In a mask aligner the photomask's holder slides between two dovetailed rails, and two of these parts, 95 mm apart in the right-hand rail, must lock it by hand and free it again within one turn. Measured from the lower outer edge of the holder, each sits in an M5 threaded hole whose axis lies 3 mm up and which ends at the rail's outer face, 13.1 mm further out; the holder's flank starts 0.5 mm up and leans inward at 45°, and the rail's own flank stands 0.3 mm clear of it, measured sideways. Gas under the wafer lifts the holder with 122 N at worst, acting 69 mm behind the front part, so the rear one takes 122/2 × 69/95 = 44 N; the machine is wiped with alcohol, and 120 parts are needed a year.

The gas lifts the holder, so the lock has to press it down as well as sideways. I gave the screw a 90° cone: its lower side lies along the 45° flank and pushes equally both ways. The cone starts at a 1 mm flat and grows to 3.9 mm, the thread's root, so it passes through the threaded hole.

The M5 shank is 13 mm long, with 11 mm of it in the rail. The head's shoulder stops 1.9 mm short of the rail, so tightening always ends on the flank. One turn draws the tip back 0.8 mm, more than the 0.3 mm by which it stands out of the rail.

The head, 19 mm across and 19 mm long, gives fingers a hold without tools. Strength suffices. The gas thrusts the screw back with 44 N and its tip up with as much; the cone's middle touches 3.3 mm ahead of the thread and 1.2 mm under the axis, so the lever is 2.1 mm: 44/(π/4 × 3.88²) + 44 × 2.1/(π/32 × 3.88³) = 4 + 16 = 20 MPa at the root. Fingers load it more: some 0.3 N·m on the head gives 0.3/(0.2 × 0.005) = 300 N and so 135 MPa, still under the 190 MPa that stainless 303 bears at least before it yields. I chose stainless 303, turned from bar, because it cuts freely and bears alcohol.

CAD program (build123d, mm):

```python
"""Clamp screw. Its cone bears on the holder's flank, and presses it down as hard as sideways.
Its axis is z, which points out of the rail; the origin lies 3 mm above the holder's lower outer edge.
TONGUE_Z (the holder's underside first) and CLAMP_Z (this axis) are heights above the machine's deck."""

import math
from build123d import *

TONGUE_Z = (160, 164)
CLAMP_Z = 163
DOVETAIL_LAND = 0.5
CLAMP_TIP_D = 1
PIPE = 9.728
PITCH = {2: 0.4, 3: 0.5, 4: 0.7, 5: 0.8, 6: 1, 8: 1.25, PIPE: 0.907, 10: 1.5, 12: 1.75}


def outline(points):
    """A sketch through points (u, v); a third number rounds that corner."""
    with BuildSketch() as sketch:
        with BuildLine():
            Polyline(*[p[:2] for p in points], close=True)
        make_face()
        for u, v, radius in (p for p in points if len(p) > 2 and p[2]):
            fillet(sketch.vertices().sort_by_distance((u, v, 0))[0], radius)
    return sketch.sketch


def turned(profile, mode=Mode.ADD, on=Location()):
    """Revolves an outline (radius, z) about z."""
    revolve(on * (Plane.XZ * outline(profile)), Axis.Z.located(on), mode=mode)


def stepped(start, *steps, mode=Mode.ADD, on=Location()):
    """A shaft along z from start; each step is (diameter, end) or (diameter, end, chamfer at that end)."""
    profile, z = [(0, start)], start
    for d, end, *edge in steps:
        profile += [(d / 2, z)] + ([(d / 2, end - edge[0]), (d / 2 - edge[0], end)] if edge else [(d / 2, end)])
        z = end
    turned(profile + [(0, z)], mode, on)


def stud(d, tip, shoulder, pitch=None):
    """An outside thread along z, with a lead-in at its tip and a relief at the shoulder."""
    pitch, way = pitch or PITCH[d], math.copysign(1, shoulder - tip)
    r, root, relief = d / 2, d / 2 - 0.7 * pitch, shoulder - way * max(1, math.ceil(3 * pitch) / 2)
    turned([(0, tip), (root, tip), (r, tip + way * 0.7 * pitch), (r, relief), (root, relief), (root, shoulder), (0, shoulder)])


tip, root = TONGUE_Z[0] + DOVETAIL_LAND + CLAMP_TIP_D / 2 - CLAMP_Z, 5 / 2 - 0.7 * PITCH[5]
with BuildPart() as screw:
    stepped(15, (19, 34, 1))
    stud(5, 2, 15)
    turned([(0, tip), (CLAMP_TIP_D / 2, tip), (root, tip + root - CLAMP_TIP_D / 2), (root, 2), (0, 2)])

result = screw.part
```
